Each arm of a two-armed robot ends in a sliding aluminium tube, the stage. An energy chain follows it up and down, and this bracket carries the chain's moving end.

Datum: the stage's rail face, and its back at right angles to that.

- Stage: 28 mm wide from the rail face on one arm, 36 mm on the other; back wall 5 mm thick. The arms are mirror images, and one part number should serve both.
- Chain bracket: 54 mm wide, its middle 60 mm behind the stage's back. It seats on a plane 3.6 mm behind the rail face, from the side away from the rail. Two M4 screws, 24 mm apart.
- Nothing may stand more than 12 mm beyond the rail face, where a guard passes.
- A belt clamp stands on the rail face and reaches 6 mm past the stage's back. Its lower end is 21 mm above the chain bracket's screws, on both arms.
- Chain and leads pull 60 N along the stage, and 20 N square to the rail face.
- 600 a year.

An L reaches from the stage's back to the chain. The long leg is 87 mm, to the chain bracket's far edge. The short leg lies on the stage and ends 18 mm from the rail face, so it fits the narrow stage as well as the wide one.

Both legs are 6 mm thick and 40 mm high. The sideways pull governs: 20 N, 54 mm from the corner, gives 6·20·54/(40·6²) = 4.5 N/mm². The 60 N pull acts along the 40 mm height and gives 2.0 N/mm². The thickness is there for stiffness and for M4 threads.

The belt clamp sets the height. It begins 21 mm above the chain screws, and the bracket, even about its middle, reaches 20 mm, which leaves a gap of 1 mm. A bracket 44 mm high would run 1 mm into the clamp.

All holes lie evenly about mid-height, so the bracket turned over fits the mirrored arm. Two M5 screws, 26 mm apart, hold it to the stage's back wall.

It is milled from 6061 bar in two set-ups, which keeps the corner square; the short leg's holes are drilled in a jig.

The model, in CadQuery:

```python
"""Chain hanger, as it stands on the arm with the wide stage.

The stage's rail face lies at x = -56 and looks toward +x; its back lies at y = 33. z counts up from the hanger's mid-height.
"""

import math
import cadquery as cq

CLEARANCE = 5.5  # ISO 273 medium, M5
CHAIN_THREAD = 4
LINK_PITCH = 32
LINKS_IN_BEND = 6
BRACKET_SCREWS_APART = 24

UPRIGHT_W = 64
OUTRIGGER_Y = 120
INNER_D = 66
LIFT_CHAIN_Y = 93

# height of the chain's bend, from the heading of each link in it
span = LINK_PITCH * sum(math.sin(math.radians(180 / LINKS_IN_BEND * (k + 0.5))) for k in range(LINKS_IN_BEND))

HANGER_W = UPRIGHT_W - span
HANGER_T, HANGER_H = 6, 40  # its top stays 1 below the belt clamp

back = INNER_D / 2

hanger = (
    cq.Workplane("XY")
    .polyline([
        (-74, back),
        (HANGER_W + HANGER_T, back),
        (HANGER_W + HANGER_T, OUTRIGGER_Y),
        (HANGER_W, OUTRIGGER_Y),
        (HANGER_W, back + HANGER_T),
        (-74, back + HANGER_T),
    ])
    .close()
    .extrude(HANGER_H / 2, both=True)
)

# Clearance holes for the screws into the stage
hanger_screws = (
    cq.Workplane("XZ", origin=(-67, back + HANGER_T, 0))
    .rarray(1, 26, 1, 2)
    .circle(CLEARANCE / 2)
    .extrude(HANGER_T)
)

# Tapped holes for the chain's end bracket
chain_screws = (
    cq.Workplane("YZ", origin=(HANGER_W, LIFT_CHAIN_Y, 0))
    .rarray(BRACKET_SCREWS_APART, 1, 2, 1)
    .circle(CHAIN_THREAD / 2)
    .extrude(HANGER_T)
)

result = hanger.cut(hanger_screws).cut(chain_screws)
```
